This part spreads the cold of an evaporator tube to the air in an incubator's duct, and holds the tube off the chamber's rear wall. Measured from that wall, the cabinet's middle and the floor, the 8 mm copper tube makes eight upright passes at 40 mm pitch, centred 22 mm off the wall between heights of 455 and 1105 mm; the wall has M4 threads 181 mm either side of the middle at 480 and 1080 mm; the duct's cover has its inner faces 64 mm off the wall and 199 mm either side; and a heater panel begins at 1150 mm. Some 400 a year are needed, for air of 3 to 70 °C flowing downward, up to 160 W of cooling, and condensate that must drip onto a drained step at 340 mm.

Air should sweep both faces of the plate, and water should find no ledge. A hat section does both: a flat web 340 mm wide and 680 mm high stands off the wall on two sides, open at top and bottom. Its two faces offer 2 x 0.34 x 0.68 = 0.46 m².

The web's rear face lies 26 mm off the wall, exactly where the tube's flank is, so every pass can be soldered along its length. Behind the tube 18 mm stay open, and in front of the web 37 mm. Stainless steel conducts poorly, but between passes no point is more than 20 mm from a tube's centre. 304 is chosen because condensate wets the plate.

It is laser-cut from 1 mm sheet and folded with four bends of one radius, which needs no tool of its own. Flanges 21 mm wide carry 5 mm holes for the M4 screws and end 8 mm inside the duct's cover.

The part in build123d (millimetres):

```python
"""Evaporator plate, where it stands in the cabinet: x from the middle, y rearward from the cabinet's front face, z up from the floor.
The chamber's rear wall lies at y = 495."""

from math import radians, tan
from build123d import *

SKIN = 0.8
GAUGE = 1
PLATE = 4
PASS = 4.5
WALL_Y = 495
CEILING = 1780
BAFFLE_X, BAFFLE_Y, BAFFLE_LOW, BAFFLE_TOP, HAT_FLANGE = 200, 430, 420, 1630, 21
CARRIER_X = 170
COIL_Y = 473
COIL_D = 8
CARRIER_Y = COIL_Y - COIL_D / 2 - GAUGE
COLD_Z, WARM_Z = (440, 1120), (1150, 1570)
HATS = {"cold": (CARRIER_X, CARRIER_Y, COLD_Z, GAUGE), "warm": (CARRIER_X, CARRIER_Y, WARM_Z, GAUGE),
        "baffle": (BAFFLE_X, BAFFLE_Y, (BAFFLE_LOW, BAFFLE_TOP), SKIN), "fan": (BAFFLE_X, BAFFLE_Y, (BAFFLE_TOP + 0.5, CEILING - 2), SKIN)}
HAT_SCREWS = {name: [(s * (half + 11), z) for s in (-1, 1) for z in (span[0] + 40, span[1] - 40)] for name, (half, _, span, _) in HATS.items()}


def push(face, axis, span, mode=Mode.ADD):
    """Extrudes a section along an axis."""
    plane = {"X": Plane.YZ.offset(span[0]), "Y": Plane.XZ.offset(-span[0]), "Z": Plane.XY.offset(span[0])}[axis]
    extrude(plane * face, span[1] - span[0], dir=getattr(Axis, axis).direction, mode=mode)


def slab(axis, span, size, places=((0, 0),), r=0, mode=Mode.ADD):
    """Rounds of one diameter, or rectangles of one size, at each place."""
    with BuildSketch(mode=Mode.PRIVATE) as section:
        with Locations(*places):
            if not isinstance(size, tuple):
                Circle(size / 2)
            elif r:
                RectangleRounded(*size, r)
            else:
                Rectangle(*size)
    push(section.sketch, axis, span, mode)


def cut(axis, span, size, places=((0, 0),), r=0):
    slab(axis, span, size, places, r, Mode.SUBTRACT)


def pierce(axis, at, size, places, r=0):
    """Holes through the sheet that lies at this coordinate."""
    cut(axis, (at - PLATE, at + PLATE), size, places, r)


def bent(points, radii):
    """Lines through the points, with an arc at each corner."""
    points = [Vector(p) for p in points]
    edges, at = [], points[0]
    for before, corner, after, r in zip(points, points[1:], points[2:], radii):
        a, b = (corner - before).normalized(), (after - corner).normalized()
        back = r * tan(radians(a.get_angle(b) / 2))
        if (corner - a * back - at).length > 0.001:
            edges.append(Edge.make_line(at, corner - a * back))
        at = corner + b * back
        edges.append(Edge.make_tangent_arc(corner - a * back, a, at))
    return edges + [Edge.make_line(at, points[-1])]


def fold(axis, span, points, t=SKIN, r=0):
    """Sheet with square bends of inside radius r, or else t; the metal lies left of the line through the points."""
    points, r = [Vector(p) for p in points], r or t
    lefts = [Vector(0, 0, 1).cross(b - a).normalized() * t for a, b in zip(points, points[1:])]
    other = [p + a + b for p, a, b in zip(points, [Vector(), *lefts], [*lefts, Vector()])]
    radii = [r + t if a.cross(b).Z > 0 else r for a, b in zip(lefts, lefts[1:])]
    ends = [Edge.make_line(points[k], other[k]) for k in (0, -1)]
    push(Face(Wire(bent(points, radii) + bent(other, [2 * r + t - q for q in radii]) + ends)), axis, span)


def both(half):
    """A symmetric outline from one half."""
    return half + [(-u, v) for u, v in reversed(half)]


def hat(name):
    """A panel that stands off the chamber's rear wall on two screwed flanges."""
    half, y, span, t = HATS[name]
    fold("Z", span, both([(-half - HAT_FLANGE, WALL_Y - t), (-half, WALL_Y - t), (-half, y)]), t)
    pierce("Y", WALL_Y, PASS + 0.5, HAT_SCREWS[name])


with BuildPart() as plate:
    hat("cold")

result = plate.part
```
